To keep a clockwork toy from racing, a toothed wheel has to rock a small weighted lever to and fro. The lever is the part wanted here.
- Wheel: 12 pointed teeth, 13 mm over the tips and 9.8 at the roots, 0.5 mm thick. Its centre is 9 mm above the lever's staff.
- The wheel must turn at less than 9 turns a second. It pushes with up to 0.4 N at a tooth.
- Staff: 2 mm, and the lever must be fast on it. Wheel and staff each have 0.4 mm of end play.
- A round weight, 5 mm across with a 2 mm peg, hangs 6 mm below the staff.
- The motor's floor is 10 mm below the staff.
- Light oil, dry rooms, about four hours of running in all. 100,000 a year.

The lever is a flat profile, so it is pierced and blanked from 1 mm DC01, tumbled and oiled. Two pallets reach up to the wheel. Their tips are 3.6 mm either side of the middle and 4.3 mm above the staff, which spans 75 degrees, or two and a half teeth. When one pallet is pushed out, the other is therefore moved into a gap.

The thickness is twice the wheel's. Centred, it overlaps the wheel by 0.25 mm on each face, and with both end plays at their worst 0.35 mm of the tooth's width still meets it.

The staff hole is 1.96 mm, a press fit on 2 mm. A tail 4.4 mm wide carries the weight's peg and ends 8.2 mm below the staff, clear of the floor. The speed depends on the swinging inertia and is to be tested; the soft pallets will wear, which the short running life allows.

CAD program (CadQuery, mm):

```python
"""Anchor. Two pallets that span two and a half teeth, and a tail for the weight."""

import cadquery as cq

PEG_D = 2
PLAY = 0.1
GRIP = 0.04
ANCHOR_T = 1
WEIGHT_DROP = 6
SHAFT_D = 2


def both_sides(half):
    """Corners (x, y, radius) of the side toward +x, from the bottom up, and their mirror image."""
    return half + [(-x, y, r) for x, y, r in half[::-1] if x]


def rounded(corners):
    body = cq.Workplane("XY").polyline([(x, y) for x, y, _ in corners]).close().extrude(ANCHOR_T)
    for x, y, r in corners:
        if r:
            body = body.edges(cq.selectors.NearestToPointSelector((x, y, ANCHOR_T / 2))).fillet(r)
    return body


half = [(2.2, -WEIGHT_DROP - 2.2, 2), (2.2, -1.8, 1), (5.9, 1.4, 1), (5.9, 3.6, 0.5), (3.6, 4.3, 0.3), (3.5, 1.7, 0.5), (0, 2.3, 2)]
holes = (
    cq.Workplane("XY")
    .circle((SHAFT_D - GRIP) / 2)
    .moveTo(0, -WEIGHT_DROP)
    .circle((PEG_D + PLAY / 2) / 2)
    .extrude(ANCHOR_T)
)

result = rounded(both_sides(half)).cut(holes)
```
